Drivers read and touch this control box's front shell while their car charges. Sizes are in mm from the box's centre, heights from the seam.

- Rear shell: rim 3.8 wide, corners at (±53, ±74), rounded 60, and (±33.5, ±112), rounded 20. Its central groove, 1.8 wide and 2.7 deep, holds a gasket 2 high. Six 3.5 screws reach 10 high at (±25, ±93) and (±37.5, 0).
- Display board: front face 11.6 high, 2.2 screws at (±20, -62), (±20, 22), (0, 81).
- On it, reaching 17 high: a 36 x 42 display at (0, 53) and two touch springs, 10 across, at (0, 13) and (0, -7.5).
- Window over the display: 31.6 x 34.6, with a 36 x 39 x 1 flange, fitted from outside.
- Light bar at (0, -51): 47.1 x 3.2, lengthwise.
- Covering film: 46.6 x 199.6 x 0.5.
- At most 28 high, IP65, mains inside, 30,000 yearly.

Display and touch springs end 17 mm above the seam, so a 3 mm wall makes the shell 20 high. It is moulded in flame-retardant polycarbonate, with a waisted crown and scooped flanks.

Buttons would need moving seals. Here the springs press against the inside of the crown, in ring seats bored 10.6, and sense a finger through 2.5 mm of plastic and the film. The film lies in a recess 0.5 deep, so its edge doesn't stand up to be caught.

Under the film, a ledge 1.5 mm thick carries the window's flange, so a push on the window lands on the shell. A frame, 36.4 x 42.4 inside, locates the glass.

The tongue is 1.3 wide and 1.1 high. In the 2.7 groove it leaves 1.6 for the 2 mm gasket, a 20% squeeze. Six bosses with 2.8 mm holes take 10 mm of screw. The middle two are shorter, because the scooped flanks pass over them.

The part in build123d (millimetres):

```python
"""Front shell."""

from functools import cache
from math import copysign, radians, tan
from build123d import *

PLAY = 0.4
GATE_ROOM = 0.6  # for the stub that a gate leaves
CASE_PILOT = 2.8
BOX_END, WALL, RIM = 112, 3, 3.8
OUTLINE = ((33.5, BOX_END, 20), (53, 74, 60), (53, -74, 60), (33.5, -BOX_END, 20))
FLANK_FOOT = ((33, 111, 19), (52, 74, 58), (51.5, -8, 7000), (52, -74, 58), (33, -111, 19))
FLANK_HOLLOW = ((32, 109, 16), (45.5, 82, 30), (36, -8, 480), (42, -91, 22), (32, -109, 14))
CROWN = ((31.5, 108, 14), (43.5, 84, 22), (28, -8, 330), (38.5, -97, 12), (31.5, -107.5, 12))
CREASE_Z, HOLLOW_Z, CROWN_Z = 11.5, 15.5, 20
CEILING_Z = CROWN_Z - WALL
FASCIA_W, FASCIA_L, FASCIA_R, FASCIA_T = 46.6, 199.6, 4, 0.5
WINDOW_Y, WINDOW_W, WINDOW_L, WINDOW_R = 53, 32, 35, 0.6
WINDOW_LAP = 4
WINDOW_FLANGE_T = 1
WINDOW_Z = CROWN_Z - FASCIA_T - WINDOW_FLANGE_T  # the window's flange lies on a ledge, under the fascia
KEY_YS = (13, -7.5)
BAR_Y, BAR_L, BAR_W = -51, 47.5, 3.6
LCD_W = 36
LCD_L = 42
BOARD_T = 1.6
DISPLAY_BOARD_Z = 10
DISPLAY_TOP = DISPLAY_BOARD_Z + BOARD_T
SPRING_D = 10
GROOVE_W = 1.8
TONGUE_H = 1.1
CASE_SCREWS = [(side * x, y) for x, y in ((25, 93), (37.5, 0), (25, -93)) for side in (-1, 1)]
DISPLAY_SCREWS = [(x, y) for x in (-20, 20) for y in (-62, 22)] + [(0, 81)]


def peg(d, z0, z1, draft=0.6):
    """A round post or hole, d across at z0, that narrows toward z1."""
    high = abs(z1 - z0)
    return Solid.make_cone(d / 2, d / 2 - high * tan(radians(draft)), high, Plane((0, 0, z0), z_dir=(0, 0, z1 - z0)))


def rounded(corners):
    with BuildSketch() as s:
        with BuildLine():
            Polyline([c[:2] for c in corners], close=True)
        make_face()
        for x, y, r in corners:
            if r:
                fillet(s.vertices().sort_by_distance((x, y, 0))[0], r)
    return s.face()


@cache
def plan(half, z, inset=0):
    """A symmetric outline of the box at height z."""
    corners, moved = [*half[::-1], *[(-x, y, r) for x, y, r in half]], []
    for k, (x, y, r) in enumerate(corners):
        here = Vector(x, y)
        a, b = (here - corners[k - 1][:2]).normalized(), (Vector(corners[k + 1 - len(corners)][:2]) - here).normalized()
        here += Vector(0, 0, inset).cross(a + b) / (1 + a.dot(b))
        moved.append((here.X, here.Y, r - copysign(inset, a.cross(b).Z)))
    return Pos(0, 0, z) * rounded(moved)


def seam_band(width, z0, z1):
    """A band that follows the middle of the shells' rim."""
    with BuildPart() as p:
        extrude(plan(OUTLINE, z0, (RIM - width) / 2), z1 - z0, dir=(0, 0, 1))
        extrude(plan(OUTLINE, z0, (RIM + width) / 2), z1 - z0, dir=(0, 0, 1), mode=Mode.SUBTRACT)
    return p.part


@cache
def front_form(side=0, top=0):
    """The front shell as a solid, less side and top thicknesses."""
    with BuildPart() as p:
        loft([plan(OUTLINE, 0, side), plan(OUTLINE, CREASE_Z - top, side + 0.2)], ruled=True)
        if top:
            fillet(p.faces().sort_by(Axis.Z)[-1].edges(), top / 2)
        loft([plan(FLANK_FOOT, CREASE_Z - top * 1.2, side), plan(FLANK_HOLLOW, HOLLOW_Z - top, side * 0.7),
              plan(CROWN, CROWN_Z - top, side * 0.7)])
    return p.part


def openings(play=0):
    with BuildSketch() as s:
        with Locations((0, WINDOW_Y)):
            RectangleRounded(WINDOW_W + play, WINDOW_L + play, WINDOW_R)
        with Locations((0, BAR_Y)):
            SlotOverall(BAR_L + play, BAR_W + play, rotation=90)
    return s.sketch


def sheet(width, length, radius, thickness):
    with BuildPart() as p:
        with BuildSketch():
            RectangleRounded(width, length, radius)
        extrude(amount=thickness)
    return p.part


with BuildPart() as p:
    add(front_form())
    with BuildPart(mode=Mode.SUBTRACT) as room:
        add(front_form(RIM, WALL))
        fillet(room.faces().sort_by(Axis.Z)[-1].edges(), WALL / 2)
    add(seam_band(GROOVE_W - 0.5, -TONGUE_H, 0))
    for x, y in CASE_SCREWS:
        with Locations((x, y)):
            add(peg(7, 0, CEILING_Z + 0.5 if y else HOLLOW_Z - 1.8, -0.6))
            add(peg(CASE_PILOT, 0, CEILING_Z if y else HOLLOW_Z - WALL), mode=Mode.SUBTRACT)
    with Locations(*DISPLAY_SCREWS):
        add(peg(5, DISPLAY_TOP, CEILING_Z + 0.5, -1))
        add(peg(1.75, DISPLAY_TOP, CEILING_Z + 0.5), mode=Mode.SUBTRACT)
    with BuildSketch(Plane.XY.offset(CEILING_Z)):  # seats of display and touch springs
        with Locations(*[(0, y) for y in KEY_YS]):
            Circle(SPRING_D / 2 + 1.6)
            Circle(SPRING_D / 2 + 0.3, mode=Mode.SUBTRACT)
        with Locations((0, WINDOW_Y)):
            RectangleRounded(LCD_W + 3.6, LCD_L + 3.6, 1.5)
            Rectangle(LCD_W + PLAY, LCD_L + PLAY, mode=Mode.SUBTRACT)
    extrude(amount=-2)
    with BuildSketch(Plane.XY.offset(CROWN_Z)):
        RectangleRounded(FASCIA_W + PLAY, FASCIA_L + PLAY, FASCIA_R + 0.2)
    extrude(amount=-FASCIA_T, mode=Mode.SUBTRACT)
    extrude(Pos(0, 0, CROWN_Z) * openings(), -WALL, mode=Mode.SUBTRACT)
    with Locations((0, WINDOW_Y, WINDOW_Z)):
        add(sheet(WINDOW_W + WINDOW_LAP + 2 * GATE_ROOM, WINDOW_L + WINDOW_LAP + PLAY, 1.5, WINDOW_FLANGE_T), mode=Mode.SUBTRACT)

result = p.part
```
